A child will twist the toy's turret or gun by hand, and this gear has to let go before teeth break. It turns on a fixed 3 mm steel pin. Heights are from the lower face of its teeth.

An acetal pinion drives it: 14 teeth, module 0.5, profile shift +0.2, centres 14 mm apart, teeth from -1.9 to 3.2 mm in one drive and from -2.5 to 2.6 in the other. The output pinion, also acetal, sits on the same pin from 1.0 mm up. It has four sprung noses between 1.0 and 3.4 mm, at 15 degrees either side of two opposite directions. Their crests reach 8.26 mm radius and their flanks start at 7.8, 7 degrees to each side. They should jump at about 40 N mm, and must hold the drive's 30.

A turning gear's end face lies below, at -1.7 mm in the first drive and -1.55 in the second. Each toy has both drives, so 60,000 a year.

Centres of 14 mm at module 0.5 make 56 teeth for the pair, so this gear has 42. A shift of -0.2 matches the pinion's and keeps the 14 mm centres. It is moulded in PA6, because nylon runs well against acetal.

The clutch is inside the rim, so it adds no height. The noses are two notches apart at a 15 degree pitch, which makes 24 notches. Each is 0.5 mm deep, from radius 7.8 to 8.3. Over half a pitch, about 1.05 mm, that gives a 25 degree ramp, which pushes the sprung noses inward in either direction. About 1.5 mm of rim remains between notch and tooth root.

The hub reaches down to -1.5 mm and ends in a 5 mm thrust face, 0.05 mm clear of the nearer of the two gears below. The 3.1 mm bore is narrowest at its middle, so it can be cored from both ends. A shallow recess under the output pinion clears the gate mark on its hub.

The part in CadQuery (millimetres):

```python
"""Clutch wheel. Notches with 25 degree ramps inside its rim take the noses of the clutch pinion."""

from math import acos, cos, degrees, dist, pi, radians, sin, tan
import cadquery as cq

RIB_DRAFT = 0.6
MODULE, SHIFT, BACKLASH = 0.5, 0.2, 0.06
BIG_Z = 42
PIN_BORE = 3.1
STEP_HUB = -1.5
HUB_D, THRUST_D, GATE_SINK = 7, 5, 0.6  # the hub bears on the smaller thrust face, and has its gate outside that; the last is the depth of the recess for the output pinion's gate
CLUTCH_RING = 3.4
CLUTCH_ROOM = 7.8
CLUTCH_NOTCHES = 24
CLUTCH_DEPTH = 0.5


def polar(r, angle):
    return (r * cos(radians(angle)), r * sin(radians(angle)))


def turned(profile):
    """Revolves an (r, z) profile about the Z axis."""
    return cq.Workplane("XZ").polyline(profile).close().revolve(360, (0, 0), (0, 1))


def gear_outline(count, shift, module=MODULE, backlash=BACKLASH):
    """Involute teeth of 20 degrees, the first on +X."""
    pitch, pressure = module * count / 2, radians(20)
    base, tip, root = pitch * cos(pressure), pitch + module * (1 + shift), pitch - module * (1.25 - shift)
    thick = module * (pi / 2 + 2 * shift * tan(pressure)) - backlash

    def half(r):
        roll = acos(min(base / r, 1))
        return degrees(thick / (2 * pitch) + tan(pressure) - pressure - tan(roll) + roll)

    middle, step = (base + tip) / 2, 360 / count
    outline = cq.Workplane("XY").moveTo(*polar(root, -half(base)))
    for k in range(count):
        at = k * step
        outline = (
            outline.lineTo(*polar(base, at - half(base)))
            .threePointArc(polar(middle, at - half(middle)), polar(tip, at - half(tip)))
            .lineTo(*polar(tip, at + half(tip)))
            .threePointArc(polar(middle, at + half(middle)), polar(base, at + half(base)))
            .lineTo(*polar(root, at + half(base)))
            .threePointArc(polar(root, at + step / 2), polar(root, at + step - half(base)))
        )
    return outline.close()


# The sides of the notches are all equally far from the axis, so the draft scales their outline
notches = [polar(CLUTCH_ROOM + CLUTCH_DEPTH * (1 - k % 2), 180 * k / CLUTCH_NOTCHES) for k in range(2 * CLUTCH_NOTCHES)]
side_distance = CLUTCH_ROOM * (CLUTCH_ROOM + CLUTCH_DEPTH) * sin(pi / CLUTCH_NOTCHES / 1) / dist(notches[0], notches[1]) if False else (
    abs(notches[0][0] * notches[1][1] - notches[0][1] * notches[1][0]) / dist(notches[0], notches[1])
)
growth = 1 + (CLUTCH_RING - 1) * tan(radians(RIB_DRAFT)) / side_distance
clutch = (
    cq.Workplane("XY", origin=(0, 0, 1))
    .polyline(notches)
    .close()
    .workplane(offset=CLUTCH_RING - 1)
    .polyline([(x * growth, y * growth) for x, y in notches])
    .close()
    .loft(ruled=True, combine=False)
)

hub = turned([(0, STEP_HUB), (THRUST_D / 2, STEP_HUB), (HUB_D / 2 + 0.3, 0), (0, 0)])

# room for the pinion's gate
gate_r = (THRUST_D + 0.8) / 2
gate_room = turned([(0, 1 - GATE_SINK), (gate_r - GATE_SINK * tan(radians(10)), 1 - GATE_SINK), (gate_r, 1), (0, 1)])

# A bore cored from both ends, with its size in the middle
waist = (STEP_HUB + 1) / 2
mouth_r = PIN_BORE / 2 + (1 - waist) * tan(radians(RIB_DRAFT))
bore = turned([(0, STEP_HUB), (mouth_r, STEP_HUB), (PIN_BORE / 2, waist), (mouth_r, 1), (0, 1)])

result = gear_outline(BIG_Z, -SHIFT).extrude(CLUTCH_RING).cut(clutch).union(hub).cut(gate_room).cut(bore)
```
